We need a roof for the control box under the table of an automation cell, five a year. The box holds 100 V and 24 V gear, and loose screws or dust from the table must not fall in.

Datum: the upright back panel's front face, on its centre line, at the roof's underside.

- The panel is earthed and rises 25 mm above the datum. It has M4 threads 15 mm up, at 75 and 220 mm each side of centre.
- A removable cover, 480 mm wide without its side flanges and 200 mm deep, ends 0.5 mm below the datum. It must come off forwards without disturbing any cable.
- Two bundles, of 12 and 8 cables, rise through the roof 70 mm in front of the panel, at 174 mm right and 190 mm left. Each has a rubber grommet for a 40 mm hole in thin sheet.

The load is only the cables' weight. Dry room, 18 to 28 °C.

The roof has to stay behind with the cables when the cover leaves, so it hangs from the panel alone. One sheet of 1.52 mm 5052 aluminium, laser-cut and folded once, does this: a 23 mm flange stands up against the panel and a 205 mm leaf reaches forward.

The flange points up, not down, so its four screws stay reachable from the front with the cover on. It ends 2 mm below the panel's top edge.

The roof is metal over 100 V gear, and plain screws don't surely earth it: anodising insulates the flange from the panel and from the screw heads. So an M4 toothed washer under each head bites through to the metal, and the panel's designer is asked to have the four M4 threads cut after anodising, so that the screws carry the earth on. Before use, the way from the leaf to the panel's earth must measure under 0.1 ohm.

The leaf is 490 mm wide. It overhangs the cover by 5 mm at the front and at each side, so what falls off its edge misses the gap beneath.

Folded square, the leaf would leave no room for the fold's tolerance: half a degree drops the front edge by 1.8 mm, its own weight by another 0.4 mm and some 0.3 kg of cables by 0.1 mm, so the cover would catch on it. Even a true 90° would use up the 0.5 mm. So the fold is 89° ± 0.5° between flange and leaf. Over the cover's front the leaf then rises by 1.7 to 5.2 mm and sags by 0.5 mm, so the gap there stays between 1 and 6 mm, and the overhang still shelters it from what falls.

Both cable holes are 40 mm, closed round for the grommets, with at least 35 mm of sheet left to the side edges. Slots open to the front would let cables in more easily but would leave a way in for dirt. The front corners are rounded to 4 mm because hands pass there.

CAD program (CadQuery, mm):

```python
"""Control roof. Closes the box from above and overhangs the cover; it stays on the panel with its cables when the cover comes off.

The origin is the brief's datum, with x to the right, y up and z forward: here UP drills forward and REAR points upward.
"""

import math
import cadquery as cq

REAR = cq.Vector(0, 1, 0)
UP = cq.Vector(0, 0, 1)
CLEAR = {3: 3.4, 4: 4.5, 5: 5.5, 6: 6.6, 8: 9}
COVER_T = 1.52
LOOM_X = 174
BOX_W = 480
BOX_D = 200
GROMMETS = (LOOM_X, -190)
GROMMET_Z = 70
GROMMET_D = 40
BOX_ROOF_FIX = [(x, 15) for x in (-220, -75, 75, 220)]
ROOF_FOLD = 89  # degrees between flange and leaf, 0.5 each way: the leaf rises forward, clear of the cover
LEAN = math.radians(90 - ROOF_FOLD)
LEAF_UP = REAR * math.cos(LEAN) - UP * math.sin(LEAN)  # square to the leaf


def angle_section(a, b, t, width, lean):
    """Sheet bent at a radius of its thickness: outer corner at the origin, leg a along y, and leg b leaning from z."""
    s, c = math.sin(lean), math.cos(lean)
    inner = (t * (1 + s) / c, t)
    return (
        cq.Workplane("YZ")
        .polyline([(0, 0), (a, 0), (a, t), inner, (s * b + c * t, c * b - s * t), (s * b, c * b)])
        .close()
        .extrude(width / 2, both=True)
        .edges("|X")
        .edges(cq.selectors.NearestToPointSelector((0, *inner)))
        .fillet(t)
        .edges("|X")
        .edges("<Y")
        .fillet(2 * t)
    )


roof = angle_section(23, BOX_D + 5, COVER_T, BOX_W + 10, LEAN)
roof = roof.faces(">Z").edges("not |X").fillet(4)

# toothed washers under the screw heads earth the roof
screws = cq.Workplane("XY").pushPoints(BOX_ROOF_FIX).circle(CLEAR[4] / 2).extrude(COVER_T)

# from below the leaf right through it
grommets = (
    cq.Workplane(cq.Plane(origin=(0, 0, GROMMET_Z), xDir=(1, 0, 0), normal=LEAF_UP))
    .pushPoints([(x, 0) for x in GROMMETS])
    .circle(GROMMET_D / 2)
    .extrude(3 * COVER_T)
)

result = roof.cut(screws).cut(grommets)
```
